Eight of these hold the tools round a magazine's disc, so we need 1,600 a year. Each grips an HSK-F63 holder by its flange: 63 mm across, with a 60 degree groove, 55 mm at the root and 3.75 mm wide there. The datum is the tool's axis at the middle of the groove. The holder snaps in and out sideways, by hand or by a slide, with no more than 150 N, and must stay put against 15 N when the carousel brakes.

A tool weighs up to 8 kg. The steel disc's rim is 52.5 mm behind the axis and its top face 8.5 mm below the groove's middle; it can be drilled. A spindle nose passes 18 mm above the groove's middle. Neighbouring tools are 193 mm apart. Wood dust is everywhere, and worn forks are replaced on site.

The part must spring, slide on hardened steel and need no grease, so it is one piece of acetal, milled from plate on both faces. It is 17 mm thick and lies on the disc, with its top below the nose.

The holder rests against two seat pads at the back and two round knobs in front. The knobs are 57.6 mm apart, so each arm spreads 2.7 mm as the flange passes. They close 21° past the axis and stay spread by 0.35 mm, which draws the holder home. Cut-outs between seat and knobs leave arms that taper from about 8 mm at the seat to 4 mm near the knobs, and these are the springs. Snap force and creep are to be tested.

Ribs with the groove's flanks carry the weight, with 0.15 mm of play so that they cannot wedge.

At the root, 80 N × 52.5 mm pulls about 100 N on each of two M6 screws. They seat on steel sleeves, since acetal would creep under the heads. Two 3 mm pins locate a new fork.

The model, in FreeCAD:

```python
"""Fork. Milled from solid plate. The ribs of seat and knobs have the flanks of the HSK-F63 groove."""

import math
import FreeCAD as App
import Part
from FreeCAD import Vector

HSK_D = 63
GROOVE_ROOT_D = 55
GROOVE_ROOT_W = 3.75
GROOVE_FLANK = 30
FORK_T, FORK_BACK, FORK_ROOT_W, FORK_EDGE_R = 17, -80, 56, 1
FORK_SIDE = [(-52, 30), (-45, 35), (4, 38.5), (15, 37), (21, 32)]
FORK_BLENDS = [(FORK_BACK, 2), *[(x, radius) for (x, _), radius in zip(FORK_SIDE, (5, 2, 60))]]
FORK_SCOOP_R, FORK_SCOOP = 50, 2
FORK_SCREW_X = -74
FORK_PIN_X = -62
FORK_HOLES = 40
FORK_PIN_HOLE = 3.02
FORK_CBORE = 11
FORK_SLOT_W, FORK_SLOT_END = 17, -51
DIMPLE_D, DIMPLES = 3, [(-64, 0), (-28, -29.5), (-28, 29.5)]
SLEEVE_D, SLEEVE_L, NIP = 8, 11, 0.1  # the screws (3.5 N m) nip the acetal, then seat on steel sleeves
FORK_SEAT = SLEEVE_L + NIP
SEAT_R, RIB_H, RIB_PLAY = HSK_D / 2, 2.8, 0.15  # seat and knobs bear on the flange's rim; the ribs only carry its weight
KNOB_R, KNOB_ANGLE, PRELOAD = 4.5, 21, 0.35  # the arms are drawn free: a seated holder spreads each by PRELOAD, a passing one by 2.7
KNOB_X, KNOB_Y = (f(math.radians(KNOB_ANGLE)) * (SEAT_R + KNOB_R - PRELOAD) for f in (math.sin, math.cos))
PIP_D, PIP_H = 5.5, 1.5
FLEX = [(0, 0), (-25, 15), (-24, 28), (11, 35.3), (9, 20)]  # between seat and knob the arm is relieved, and is the spring
FLEX_BLENDS = (10, 5)


def groove_half(radius):
    """Half the width of the holder's groove at a radius."""
    return GROOVE_ROOT_W / 2 + (radius - GROOVE_ROOT_D / 2) * math.tan(math.radians(GROOVE_FLANK))


def rib_side(wall, way):
    """The section of a wall of the fork, from below; its rib stands out toward +x (way 1) or -x (way -1)."""
    foot, tip = (groove_half(radius) - RIB_PLAY for radius in (SEAT_R, SEAT_R - RIB_H))
    return [(wall, -FORK_T / 2), (wall, -foot), (wall + way * RIB_H, -tip), (wall + way * RIB_H, tip), (wall, foot), (wall, FORK_T / 2)]


def turned(wall, way):
    """The solid turned about Z from the section of a wall."""
    section = [(0, -FORK_T / 2), *rib_side(wall, way), (0, FORK_T / 2), (0, -FORK_T / 2)]
    face = Part.Face(Part.makePolygon([Vector(x, 0, z) for x, z in section]))
    return face.revolve(Vector(0, 0, 0), Vector(0, 0, 1), 360)


def polygon(points):
    """The face of a polygon in XY."""
    return Part.Face(Part.makePolygon([Vector(x, y, 0) for x, y in [*points, points[0]]]))


def slot(start, centre, y, width):
    """The face of a slot along x, from a square start to a round end about centre."""
    r = width / 2
    tip = centre + (r if centre > start else -r)
    low, high = Vector(centre, y - r, 0), Vector(centre, y + r, 0)
    arc = Part.Arc(low, Vector(tip, y, 0), high).toShape()
    sides = Part.makePolygon([high, Vector(start, y + r, 0), Vector(start, y - r, 0), low])
    return Part.Face(Part.Wire([arc, *sides.Edges]))


def plate(face, half):
    """A face in XY, extruded by half each way."""
    return face.translated(Vector(0, 0, -half)).extrude(Vector(0, 0, 2 * half))


top, knobs = FORK_T / 2, [(KNOB_X, -KNOB_Y), (KNOB_X, KNOB_Y)]

flex = plate(polygon(FLEX), FORK_T)
for corner, radius in zip(FLEX[2:], FLEX_BLENDS):
    flex = flex.makeFillet(radius, [e for e in flex.Edges if (e.CenterOfMass - Vector(*corner, 0)).Length < 0.001])

scoop_y = math.sqrt(FORK_SCOOP * (2 * FORK_SCOOP_R - FORK_SCOOP))  # half the scoop's width at the back
side = [(FORK_BACK, scoop_y), (FORK_BACK, FORK_ROOT_W / 2), *FORK_SIDE]
side += [(x, -y) for x, y in reversed(side)]
scoop = Part.Arc(Vector(FORK_BACK, -scoop_y, 0), Vector(FORK_BACK + FORK_SCOOP, 0, 0), Vector(FORK_BACK, scoop_y, 0)).toShape()
rim = Part.makePolygon([Vector(x, y, 0) for x, y in side])
outline = plate(Part.Face(Part.Wire([scoop, *rim.Edges])), FORK_T)
for x, radius in FORK_BLENDS:
    corners = [
        e for e in outline.Edges
        if abs(e.CenterOfMass.z) < 0.001 and abs(e.CenterOfMass.x - x) < 0.001 and abs(e.CenterOfMass.y) > scoop_y + 1
    ]
    outline = outline.makeFillet(radius, corners)
outline = outline.cut(plate(slot(-FORK_SLOT_END, FORK_SLOT_END + FORK_SLOT_W / 2, 0, FORK_SLOT_W), FORK_T))
outline = outline.cut(flex).cut(flex.mirror(Vector(0, 0, 0), Vector(0, 1, 0)))

knob = turned(-KNOB_R, -1)

behind = [(0, 0), (2 * KNOB_X, 2 * KNOB_Y), (2 * FORK_BACK, 2 * KNOB_Y), (2 * FORK_BACK, -2 * KNOB_Y), (2 * KNOB_X, -2 * KNOB_Y)]
fork = plate(polygon(behind), top)  # all behind the mouth
fork = fork.cut(turned(SEAT_R, -1))
for x, y in knobs:
    fork = fork.fuse(knob.translated(Vector(x, y, 0)))
fork = fork.removeSplitter().common(outline).removeSplitter()
fork = fork.makeFillet(FORK_EDGE_R, [e for e in fork.Edges if e.CenterOfMass.z > top - 0.001])
for x, y in knobs:
    fork = fork.fuse(Part.makeCylinder(PIP_D / 2, PIP_H, Vector(x, y, top)))
fork = fork.makeFillet(FORK_EDGE_R, [e for e in fork.Edges if e.CenterOfMass.z > top + PIP_H - 0.001])
dimple_h = DIMPLE_D / 2 * math.tan(math.radians(GROOVE_FLANK))
for x, y in DIMPLES:
    fork = fork.cut(Part.makeCone(0, DIMPLE_D / 2, dimple_h, Vector(x, y, top - dimple_h)))
for y in (-FORK_HOLES / 2, FORK_HOLES / 2):
    fork = fork.cut(Part.makeCylinder(SLEEVE_D / 2, 2 * FORK_T, Vector(FORK_SCREW_X, y, -FORK_T)))
    fork = fork.cut(Part.makeCylinder(FORK_PIN_HOLE / 2, 2 * FORK_T, Vector(FORK_PIN_X, y, -FORK_T)))
    # the screw heads' recesses open to the back
    recess = slot(2 * FORK_BACK - FORK_SCREW_X, FORK_SCREW_X, y, FORK_CBORE).translated(Vector(0, 0, top))
    fork = fork.cut(recess.extrude(Vector(0, 0, FORK_SEAT - FORK_T)))

result = fork
Part.show(result)
```
